Two corners of a gantry on channel walls need this hand of clamp, two a year; it ties the frame's beam to the wall's outer face without drilling. The datum is the wall's top, at its middle, on the beam's vertical face; x runs along the beam. The wall is 115 mm thick, with its outer face at x = −57.5 mm. The beam has a slot for M8 nuts 22.5 mm up. An M12 hand screw with a 40 mm star grip pushes a 40 mm pad, 16 mm high, against the wall with about 800 N, through a weld nut 10 mm high. The pad must back off by at least 15 mm while the rig is lowered. Splashes are constant.

Beam face, wall top and wall side are square to each other, so one 6.35 mm plate with two bends follows all three. The tab takes two M8 screws 36 mm apart, and the 68 mm wide foot lies on the wall.

The lug stands 101 mm from the wall's middle. Nut and pad use 26 mm of the 43.5 mm outside the wall, which leaves 17.5 mm to back off. The screw sits 34 mm below the wall's top, so the whole pad bears, and 52 mm from the beam, so fingers fit round the grip. Its push bends the lug's root with 800 N × 37 mm = 30 N m, or 65 MPa in S235.

Mild steel bends without cracking at a 9.5 mm radius and takes the weld nut, whose pilot fits a 15 mm hole. Paint goes on after welding.

The model, in CadQuery:

```python
"""Mirrored wall clamp."""

import cadquery as cq

CLEAR = {3: 3.4, 4: 4.5, 5: 5.5, 6: 6.6, 8: 9, 10: 10.5, 12: 13}
MODULE = 45
HALF = MODULE / 2
CLAMP_THICK, CLAMP_R, CLAMP_IN, CLAMP_OUT, CLAMP_NEAR, CLAMP_FAR = 6.35, 9.5, 60, 101, 18, 86
CLAMP_TAB, CLAMP_TAB_TOP, CLAMP_TAB_HIGH, CLAMP_SHOULDER, CLAMP_HOLES = 48, 30, 38, 22, (-18, 18)
CLAMP_DROP = 54
CLAMP_SCREW_Z = -34
CLAMP_SCREW_Y = -(CLAMP_NEAR + CLAMP_FAR) / 2
WELD_NUT_HOLE = 15


def make_wall_clamp():
    """The opposite hand, with its lug at +x; the mirror at the end brings the lug to -x, outside the wall.
    It lies on the wall, and the tab at y = 0 is screwed to the frame."""
    t, bend = CLAMP_THICK, CLAMP_R + CLAMP_THICK
    middle = -(CLAMP_NEAR + CLAMP_FAR) / 2
    foot = (
        cq.Workplane("XZ", origin=(0, -CLAMP_NEAR, 0))
        .polyline([(-CLAMP_IN, 0), (CLAMP_OUT, 0), (CLAMP_OUT, -CLAMP_DROP), (CLAMP_OUT + t, -CLAMP_DROP), (CLAMP_OUT + t, t), (-CLAMP_IN, t)])
        .close()
        .extrude(CLAMP_FAR - CLAMP_NEAR)
        .edges(cq.selectors.NearestToPointSelector((CLAMP_OUT + t, middle, t)))
        .fillet(bend)
        .edges(cq.selectors.NearestToPointSelector((CLAMP_OUT, middle, 0)))
        .fillet(CLAMP_R)
    )
    tab = (
        cq.Workplane("YZ")
        .polyline([(-CLAMP_NEAR, 0), (0, 0), (0, CLAMP_TAB_HIGH), (-t, CLAMP_TAB_HIGH), (-t, t), (-CLAMP_NEAR, t)])
        .close()
        .extrude(CLAMP_TAB, both=True)
        .edges(cq.selectors.NearestToPointSelector((0, 0, 0)))
        .fillet(bend)
        .edges(cq.selectors.NearestToPointSelector((0, -t, t)))
        .fillet(CLAMP_R)
    )
    shoulder = (
        cq.Workplane("XZ")
        .polyline([(CLAMP_TAB, CLAMP_SHOULDER), (CLAMP_TAB, CLAMP_TAB_HIGH), (CLAMP_TAB_TOP, CLAMP_TAB_HIGH)])
        .close()
        .extrude(t)
    )
    tab_holes = (
        cq.Workplane("XZ")
        .pushPoints([(x, HALF) for x in CLAMP_HOLES])
        .circle(CLEAR[8] / 2)
        .extrude(t)
    )
    screw_hole = (
        cq.Workplane("YZ", origin=(CLAMP_OUT, CLAMP_SCREW_Y, CLAMP_SCREW_Z))
        .circle(WELD_NUT_HOLE / 2)
        .extrude(t)
    )
    return (
        foot.union(tab)
        .cut(shoulder)
        .cut(shoulder.mirror("YZ"))
        .cut(tab_holes)
        .cut(screw_hole)
    )


result = make_wall_clamp().mirror("YZ")
```
